The shank of a powered leg brace ends in a fork of two plates round the knee. One block between them must join the plates and end the knee's travel.

Datum: the knee's axis; x forward, z up the shank.
- The plates stand 19 mm apart. M5 screws cross at (-11, -48) and (10, -62), 5 mm dowels at (-13, -62) and (11, -51).
- The thigh's tongue between them is 16.8 mm thick and rounded to 20 mm about the axis.
- Knee straight: the tongue's tab fills x = 4 to 13, down to z = -38. Its rear face is the stop.
- Knee bent 120°: the tongue's flat edge lies on the line through (4, -20.8) and (-22, -35.8).
- Worst load: 135 N m onto the bent stop.
- The last few degrees should be cushioned.
- Room: x from -25 to 25, down to z = -75.
- 40 a year, for outdoor use.

Both stops belong in this block, because it already sits between the plates and in the tongue's plane. I mill it from 7075 plate, 19 mm thick, with stop faces and dowel holes in one set-up, so that the end angles do not depend on assembly.

Its upper part is a wedge. The front face stands at x = 4 and meets the tab when the knee is straight; the sloping top meets the tongue at 120°. The wedge's tip is no firm seat: only 2.7 mm of metal is left between the two cord bores, and 1.2 mm between the front bore and the sloping top, so the tip yields springily under load. I therefore count only the land behind the upper cord, 5.8 by 16.8 mm or 97 mm². There 135 N m at 33.5 mm is 4.0 kN, or 41 MPa, less than a tenth of 7075's yield strength.

An open 10 mm bore in each face holds a rubber cord that stands 1.5 mm proud. At 27 and 30 mm from the axis that gives about 3° of cushion before metal meets metal.

Below the tab's end the block steps forward to x = 20, which makes room for the front screw and dowel. The dowel holes are 4.98 mm, for a press fit; the screws pass through 5.5 mm holes.

CAD program (build123d, mm):

```python
"""Fork spacer. Joins the fork's two sides. The two faces of its wedge end the knee's travel; an open bore in each holds a rubber cord."""

import math
from build123d import *

KNEE_RANGE = (0, 120)
CLEAR = {2.5: 2.9, 3: 3.4, 4: 4.5, 5: 5.5, 6: 6.6}
DOWEL, PIN_PRESS = 5, 0.02  # an m6 pin is pressed into a hole that is reamed so much under size
DOWEL_HOLE = DOWEL - PIN_PRESS
FRAME_LOW = -20
FORK_GAP = 19
TAB_LOW = 4
STOP_PAD_D = 10
STOP_PAD_PROUD = 1.5
FLEX_PAD_AT, STRAIGHT_PAD_AT = 27, 30  # from the knee
SPACER_BACK, SPACER_FRONT, SPACER_LOW, SPACER_STEP = -22, 20, -70, -43
FORK_SCREWS, FORK_DOWELS = [(-11, -48), (10, -62)], [(-13, -62), (11, -51)]


def side(y):
    """The plane at y whose normal points away from the wearer; its axes are x and z."""
    return Plane.XZ.offset(-y)


def outline(corners):
    """A polygon of corners (x, y) or (x, y, radius)."""
    with BuildSketch(mode=Mode.PRIVATE) as sketch:
        Polygon(*[c[:2] for c in corners], align=None)
        for x, y, *radius in corners:
            if radius:
                fillet(sketch.vertices().sort_by_distance((x, y, 0))[0], radius[0])
    face = sketch.face()
    return face if face.normal_at().Z > 0 else -face


OUTWARD = Rot(90, 0, 0)


def outward(y, points):
    """Places at (x, z) points whose own z points away from the wearer."""
    return [Pos(x, y, z) * OUTWARD for x, z in points]


def flat_plate(face, thickness, holes):
    """A plate about y = 0, with holes (diameter, points)."""
    with BuildPart() as plate:
        extrude(side(0) * face, thickness / 2, both=True)
        for d, points in holes:
            with Locations(outward(0, points)):
                Hole(d / 2)
    return plate.part


BENT = Rot(0, -KNEE_RANGE[1] - 90, 0)  # in the shank: x along the fully bent thigh, toward the hip
PAD_SUNK = STOP_PAD_D / 2 - STOP_PAD_PROUD
FLEX_PAD = (BENT * Pos(FLEX_PAD_AT, 0, PAD_SUNK - FRAME_LOW)).position
STOP_PADS = [(TAB_LOW - PAD_SUNK, -STRAIGHT_PAD_AT), (FLEX_PAD.X, FLEX_PAD.Z)]

def slope(x):
    a = math.radians(KNEE_RANGE[1] - 90)
    return (x * math.sin(a) + FRAME_LOW) / math.cos(a)

wedge = outline([(TAB_LOW, slope(TAB_LOW), 3), (SPACER_BACK, slope(SPACER_BACK), 1), (SPACER_BACK, SPACER_LOW, 6), (SPACER_FRONT, SPACER_LOW, 6), (SPACER_FRONT, SPACER_STEP, 3),
                 (TAB_LOW, SPACER_STEP, 3.5)])

result = flat_plate(wedge, FORK_GAP, [(CLEAR[5], FORK_SCREWS), (DOWEL_HOLE, FORK_DOWELS), (STOP_PAD_D, STOP_PADS)])
```
